Close the blind end of a small worm gear's housing and hold the worm endways. The housing has a 22 mm bore with four M3 threads in a 31 mm square round it, and its face ends 21 mm from the bore's centre on two sides. A 10 x 22 x 6 mm ball bearing lies 2 mm inside the face, with its inner ring turning. Its outer ring slides in the bore, and a shim ring of 17 x 22 mm, 0.1 to 0.5 mm thick, is chosen at assembly to leave 0.02 to 0.05 mm of end play. The worm pushes outward with up to 300 N. Grease must stay in. 200 pieces a year.

The cap must press on the bearing's outer ring only, through the shim. I mill it from 6061-T6 flat bar as a 42 mm square plate, which ends flush with the housing on its two near sides.

A round spigot of 21.96 mm centres it in the bore. It is 1.7 mm long, so that a shim of 0.3 mm, the middle of the range, fills the 2 mm to the bearing and there is room to correct either way. A 17 mm recess, as deep as the spigot, leaves a narrow ring that matches the shim and stays off the turning inner ring. A chamfer of 0.3 mm leads it in.

The plate is 4 mm thick. With 300 N on the spigot, each half carries 150 N over about 9 mm to its screws: 1.4 N m across 42 mm of width, or 12 MPa. It stays flat enough to keep the end play and the grease. The four holes are 3.4 mm.

The part in build123d (millimetres):

```python
"""Worm cap."""

from build123d import *

GEAR_X = 42
WORM_SHOULDER = 34
NEMA_SIDE = 42
NEMA_HOLES = 31
CLEAR = {3: 3.4, 4: 4.5, 5: 5.5, 6: 6.6, 8: 9, 10: 10.5}
BEARINGS = {"6204": (20, 47, 14), "6004": (20, 42, 12), "6003": (17, 35, 10), "6000": (10, 26, 8), "6900": (10, 22, 6)}
SLIP = 0.04
AXLE_SEAT_D, SHAFT_SEAT_D, WORM_SEAT_D = (BEARINGS[number][1] for number in ("6204", "6004", "6900"))  # H7: the inner rings are the tight ones, and these slide in
WORM_SHIM_T = 0.3
DOWN = (Align.CENTER, Align.CENTER, Align.MAX)
CUT = Mode.SUBTRACT


def grid(size, at=(0, 0)):
    """The corners of a hole pattern; a size of 0 gives one row."""
    return sorted({(at[0] + i * size[0] / 2, at[1] + k * size[1] / 2) for i in (-1, 1) for k in (-1, 1)})


def spots(plane, points):
    """Places on a plane, with z along its normal."""
    return [plane.location * Pos(*point) for point in points]


def drill(places, d, depth, lead=0):
    """Holes down each place's z, with a lead-in chamfer if asked."""
    with Locations(*places):
        Cylinder(d / 2, depth, align=DOWN, mode=CUT)
        if lead:
            Cone(d / 2, d / 2 + lead, lead, align=DOWN, mode=CUT)


def level(z, way=1):
    return Plane((0, 0, z), z_dir=(0, 0, way))


NEMA_SCREWS = grid((NEMA_HOLES, NEMA_HOLES))
WORM_RELIEF_D = 17
WORM_SPIGOT = GEAR_X - WORM_SHOULDER - BEARINGS["6900"][2]
WORM_CAP_T, SPIGOT_LEAD, WORM_CAP_SPIGOT = 4, 0.3, WORM_SPIGOT - WORM_SHIM_T

with BuildPart() as cap:
    with BuildSketch():
        RectangleRounded(NEMA_SIDE, NEMA_SIDE, 4)
    extrude(amount=WORM_CAP_T)
    Cylinder((WORM_SEAT_D - SLIP) / 2, WORM_CAP_SPIGOT, align=DOWN)
    drill(spots(Plane.XY.offset(WORM_CAP_T), NEMA_SCREWS), CLEAR[3], WORM_CAP_T)
    chamfer(cap.edges().sort_by(Axis.Z)[0], SPIGOT_LEAD)
    drill([level(-WORM_CAP_SPIGOT, -1).location], WORM_RELIEF_D, WORM_CAP_SPIGOT)

result = cap.part
```
